This housing joins a robot joint's reducer to its motor and holds the motor's stator and front bearing; stations run rearward from its front face. The reducer's fixed gear ring, 40 mm across, lies at 4.7 to 9.7 mm with screw heads behind it to 11.1, a 40.9 mm sealed spigot enters to 2.9, and six M2.5 screws (45 mm circle, from 0°) reach 5.7 mm in; the bearing, 10 × 15 × 4 mm with a 16.5 × 0.8 mm flange at its rear, sits at 10.4 to 14.4, the stator, 40.9 mm across, at 16.2 to 24.2, with end turns 2 mm longer each way, and the rear housing's 40.98 mm spigot, 2.5 mm dowel (46 mm circle, 260°) and four M2 screws (45 mm, from 15°) meet a face at 26.4. The cam pushes the bearing 19 N either way, also when warm, the outside may reach 60 mm, and 1,500 are needed a year.

Gear ring and bearing must share one centre, so both seats are bored in one chucking, in 6061-T6 turned from bar, then drilled, tapped and anodised.

The 1.9 mm wall between gear and motor starts at 11.5 mm, which leaves 0.4 mm to the screw heads. A 20 mm boss on it gives the bearing's flange a shoulder. The 14.99 mm seat is a light press, but aluminium outgrows the steel ring by about 15 × 11e-6 × 60 = 0.01 mm over 60 K, and the press is gone. A groove 0.55 mm wide therefore takes a 0.45 mm retaining ring that shuts the flange in with 0.1 mm of play.

The stator is bonded in a 41 mm bore against the shoulder of a 39 mm one. The same 41 mm bore receives the rear spigot. Around it the wall is 4.8 mm at the waist, 50.6 mm across, and 5.5 mm at the rear face, where dowel and M2 screws enter.

The part in FreeCAD (millimetres):

```python
"""Motor housing."""

import math
import FreeCAD as App
import Part
from FreeCAD import Vector

CASE_D = 52
WAIST_D = 50.6
RING_S = 3.5
MOTOR_S = 16.3
WAIST_S = 21.3
STEP_S = 37.4
DRIVER_S = 42.7
SEAM, BREAK, LEAD = 0.15, 0.2, 0.3  # chamfers: at a seam, on a plain edge, as a lead-in
PILOT_D = 41
PRESS = 0.02
LIGHT_PRESS = 0.01
END_PLAY = 0.5  # left under the dowel in its blind hole
RING_SCREWS = (45, 6, 0)
HOUSING_SCREWS = (45, 4, 15)
HOUSING_DOWEL = (46, 1, 260)
PITCH = {1.6: 0.35, 2: 0.4, 2.5: 0.45, 3: 0.5}
RING_SCREW = (2.5, 16)
CASE_SCREW = (2, 6)
DOWEL_D = 2.5
DOWEL_DEEP = 4
POCKET_DEEP = 2.5
SPLINE_D = 40
SPLINE_SEAT_S = 19.6
STATOR_S = 32.5
STACK = 8
MOTOR_BEARING = (10, 15, 4)
FRONT_BEARING_S = 26.7
BEARING_FLANGE_T = 0.8
FLANGE_ROOM_D, FRONT_BOSS_D, FRONT_BOSS_END_S = 17, 20, 32
CIRCLIP_GROOVE_D = 17.8
CIRCLIP_GROOVE_W = 0.55
FRONT_SEAT_D = MOTOR_BEARING[1] - LIGHT_PRESS
WALL_S, WALL_END_S, COIL_ROOM_D = 27.8, 29.7, 39
FLOOR_S = 45
FRONT_BEARING_END_S = FRONT_BEARING_S + MOTOR_BEARING[2]
FLANGE_SEAT_S, CIRCLIP_END_S = FRONT_BEARING_END_S - BEARING_FLANGE_T, FRONT_BEARING_END_S + CIRCLIP_GROOVE_W
MOTOR_L = DRIVER_S - MOTOR_S
DOWEL_HOLE_L = DOWEL_DEEP + END_PLAY
FRONT, REAR = Vector(0, 0, -1), Vector(0, 0, 1)


def polar(r, angle):
    return r * math.cos(math.radians(angle)), r * math.sin(math.radians(angle))


def angles(pattern):
    """The angles of an even or an uneven hole circle."""
    if len(pattern) == 2:
        return list(pattern[1])
    return [pattern[2] + 360 * k / pattern[1] for k in range(pattern[1])]


def spots(pattern):
    return [polar(pattern[0] / 2, a) for a in angles(pattern)]


def holes_at(pattern, z=0):
    return [Vector(x, y, z) for x, y in spots(pattern)]


def thread_depth(screw, grip):
    """Full thread for a screw that first passes through grip: 1.5 pitches past its tip."""
    return round(screw[1] - grip + 1.5 * PITCH[screw[0]] + 0.05, 1)


def drill_depth(thread, depth):
    return depth + 2 * PITCH[thread]


def tapped(thread, depth, spot, way):
    """A blind thread, and the tap drill's hole beyond it, toward the FRONT or the REAR."""
    return [Part.makeCylinder(thread / 2, depth, spot, way),
            Part.makeCylinder((thread - PITCH[thread]) / 2, drill_depth(thread, depth), spot, way)]


def outline(corners, origin=0):
    """Points (r, z) of a turned section from its corners (diameter, station, chamfer), measured from origin."""
    plain = [Vector(c[0] / 2, c[1] - origin, 0) for c in corners]
    points = []
    for k, (corner, p) in enumerate(zip(corners, plain)):
        ends = (plain[k - 1], plain[(k + 1) % len(plain)])
        points += [p + (q - p).normalize() * corner[2] for q in ends] if len(corner) > 2 else [p]
    return [(round(p.x, 4), round(p.y, 4)) for p in points]


def section(points):
    """The half section that is revolved about z."""
    return Part.Face(Part.makePolygon([Vector(r, 0, z) for r, z in points + points[:1]]))


MOTOR_HOUSING_SECTION = outline([
    (PILOT_D, MOTOR_S, LEAD), (CASE_D, MOTOR_S, SEAM), (CASE_D, WAIST_S, LEAD), (WAIST_D, WAIST_S), (WAIST_D, STEP_S),
    (CASE_D, STEP_S + (CASE_D - WAIST_D) / 2), (CASE_D, DRIVER_S, SEAM),
    (PILOT_D, DRIVER_S, LEAD), (PILOT_D, STATOR_S), (COIL_ROOM_D, STATOR_S), (COIL_ROOM_D, FRONT_BOSS_END_S),
    (FLANGE_ROOM_D, FRONT_BOSS_END_S, BREAK), (FLANGE_ROOM_D, CIRCLIP_END_S), (CIRCLIP_GROOVE_D, CIRCLIP_END_S),
    (CIRCLIP_GROOVE_D, FRONT_BEARING_END_S), (FLANGE_ROOM_D, FRONT_BEARING_END_S), (FLANGE_ROOM_D, FLANGE_SEAT_S),
    (FRONT_SEAT_D, FLANGE_SEAT_S, BREAK), (FRONT_SEAT_D, WALL_S),
    (SPLINE_D, WALL_S), (SPLINE_D, SPLINE_SEAT_S, LEAD), (PILOT_D, SPLINE_SEAT_S)], MOTOR_S)
RING_THREAD_L = thread_depth(RING_SCREW, MOTOR_S - RING_S - POCKET_DEEP)
HOUSING_THREAD_L = thread_depth(CASE_SCREW, FLOOR_S - DRIVER_S)

housing = section(MOTOR_HOUSING_SECTION).revolve(Vector(0, 0, 0), Vector(0, 0, 1), 360)

# room for the end turns
wall_end = Vector(0, 0, WALL_END_S - MOTOR_S)
coil_room = Part.makeCylinder(COIL_ROOM_D / 2, STACK, wall_end)
coil_room = coil_room.cut(Part.makeCylinder(FRONT_BOSS_D / 2, STACK, wall_end))
housing = housing.cut(coil_room).removeSplitter()

holes = []
for spot in holes_at(RING_SCREWS):
    holes += tapped(RING_SCREW[0], RING_THREAD_L, spot, REAR)
for spot in holes_at(HOUSING_SCREWS, MOTOR_L):
    holes += tapped(CASE_SCREW[0], HOUSING_THREAD_L, spot, FRONT)
for spot in holes_at(HOUSING_DOWEL, MOTOR_L):
    holes.append(Part.makeCylinder((DOWEL_D - PRESS) / 2, DOWEL_HOLE_L, spot, FRONT))
for hole in holes:
    housing = housing.cut(hole)

result = housing.removeSplitter()
Part.show(result)
```
